- Job: the front half of a round floor robot's side wall, which meets furniture first.
- Datum: body axis and floor; front is -y.
- Top shell: three bosses end at height 52, on radius 97, one dead ahead and one 72 degrees to each side. They take 2.3 mm thread-forming screws from below. The shell's front skirt, radius 102.6, also ends at height 52, except in the last 11 mm before y = 0 on each side. Its rear half starts at y = 0, radius 114.8; leave 5 mm to it at the top, as a notch. Behind each notch the shell's walls stand on the base's rim, at height 22; clear them. They are the end of the skirt, there up to 103.2 in radius, and the notch's sunk floor, up to 112.4 in radius and 57 in height, whose front face lies at y = -4.5 at the rim and y = -4.2 at its top.
- Base: rim of radius 112.5, top at height 22. Cover the joint without touching it at rest.
- Load: 20 N rearwards at height 35, from bumps at up to 0.2 m/s.
- Room: inside radius 130 and below height 70.
- Indoors, visible; 200,000 a year.

The band must take knocks, hide the base's joint and hang from three bosses. ABS, injection moulded, is tough and gives a good visible surface.

It is a half ring of radius 115, from height 18.5 to 58.5, with a 1.8 mm wall. The foot overlaps the base's rim by 3.5 mm. About 0.6 mm stays free between them, so a hard bump closes the gap and then goes into the rim, not only into the screws.

At the top the wall turns inwards and down to a ledge at height 52, where the shell's skirt ends. Three lugs, 1.8 mm thick, carry the ledge under the bosses, with 2.6 mm holes for the screws. This leaves a groove behind the band, bridged at both ends. At the top, the ends stop 5.2 mm short of the rear half.

The inside is open downwards and inwards, and the walls are drafted, so core and cavity part in a straight line without slides.

The model, in CadQuery:

```python
"""Front band."""

from math import degrees, radians, tan
import cadquery as cq

WALL = 1.8
DRAFT, FINE_DRAFT = 1.0, 0.6
LEAD = 0.3
SMALL_HOLE = 2.6
SKIRT_Z = 18.5
DECK_Z = 60
DISH_Z = 57.5
GROOVE_R, GROOVE_Z = 102.5, 52
BAND_R, BAND_TOP_R, BAND_IN_R, BAND_Z, BAND_SHOULDER_Z = 115, 111.2, 106, 58.5, 55.5
NOTCH, BAND_END = 5, 6
BAND_SCREW_R, BAND_SCREW_ANGLES = 97, (-18, -90, -162)
BASE_Z = 7
RIM_Z = 22


def lean(height, angle=DRAFT):
    return height * tan(radians(angle))


def profile(points):
    """A polygon; a third number at a corner is its radius."""
    corners = [p[:2] for p in points]
    s = cq.Sketch().polygon(corners + corners[:1])
    for x, y, radius in (p for p in points if len(p) > 2):
        s = s.reset().vertices(cq.selectors.NearestToPointSelector((x, y, 0))).fillet(radius)
    return s.reset()


def turned(points, arc=360, middle=180):
    """Revolves a section (radius, height) about the Z axis; an arc of it lies about the angle middle."""
    return (
        cq.Workplane("XZ")
        .placeSketch(profile(points))
        .revolve(arc, (0, 0, 0), (0, 1, 0))
        .rotate((0, 0, 0), (0, 0, 1), middle - arc / 2)
    )


def post(d, z0, z1, draft=FINE_DRAFT):
    """A round post that rises from z0, of diameter d at its tip z1."""
    return turned([(0, z0), (d / 2 + lean(abs(z1 - z0), draft), z0), (d / 2, z1), (0, z1)])


def band_body(t):
    """The band's outside (t = 0), or the room under a wall t."""
    low, top_r, inside = SKIRT_Z - t, BAND_R - lean(BAND_SHOULDER_Z - SKIRT_Z), GROOVE_R - WALL - t
    body = turned(
        [
            (inside, low),
            (BAND_R - t, low),
            (top_r - t, BAND_SHOULDER_Z - 0.4 * t, 1.5),
            (BAND_TOP_R - 0.4 * t, BAND_Z - t, 1.5),
            (BAND_IN_R + t, BAND_Z - t, 0.6),
            (BAND_IN_R - 0.2 + t, GROOVE_Z - t),
            (inside, GROOVE_Z - t),
        ],
        arc=180,
        middle=270,
    )

    # The groove is bridged at both ends
    arc = degrees((NOTCH + BAND_END) / GROOVE_R) - t / 2
    if not t:
        bridge = [
            (GROOVE_R + 0.6, GROOVE_Z - 1),
            (BAND_IN_R + 0.5, GROOVE_Z - 1),
            (BAND_IN_R + 0.5, DISH_Z),
            (GROOVE_R + 0.7, DISH_Z),
        ]
    else:
        bridge = [
            (GROOVE_R + 1.9, GROOVE_Z - 3),
            (BAND_IN_R + 3, GROOVE_Z - 3),
            (BAND_IN_R + 3, DISH_Z - t),
            (GROOVE_R + 2, DISH_Z - t),
        ]
    for middle in (-arc / 2, 180 + arc / 2):
        body = body.union(turned(bridge, arc, middle))

    # Drafted ends
    top, end = DECK_Z if not t else DECK_Z + 0.01, -NOTCH - t - 0.2
    ends = (
        cq.Workplane("YZ")
        .polyline([(end, top), (end + lean(top - BASE_Z, FINE_DRAFT), BASE_Z), (10, BASE_Z), (10, top)])
        .close()
        .extrude(130, both=True)
    )
    return body.cut(ends)


def make_front_band():
    band = band_body(0).cut(band_body(WALL))

    # The end walls clear the base's rim and the shell's walls behind the notches
    band = band.cut(post(2 * (BAND_R - WALL - 0.15), BASE_Z, RIM_Z + 0.3))
    behind_notches = cq.Workplane("XY", origin=(0, -2 * NOTCH - 1.5, BASE_Z)).box(
        260, 130, DECK_Z - BASE_Z, centered=(True, False, False)
    )
    band = band.cut(post(2 * GROOVE_R + 1.2, BASE_Z, GROOVE_Z, 1.2).intersect(behind_notches))

    # Lugs under the shell's bosses
    lug = (
        cq.Workplane("XY", origin=(BAND_SCREW_R, 0, GROOVE_Z - WALL))
        .pushPoints([(2.8, 0)])
        .slot2D(12, 6.4)
        .moveTo(0, 0)
        .circle(SMALL_HOLE / 2)
        .extrude(WALL)
        .faces("<Z")
        .edges(cq.selectors.RadiusNthSelector(0))
        .chamfer(LEAD)
    )
    for angle in BAND_SCREW_ANGLES:
        band = band.union(lug.rotate((0, 0, 0), (0, 0, 1), angle))
    return band


result = make_front_band()
```
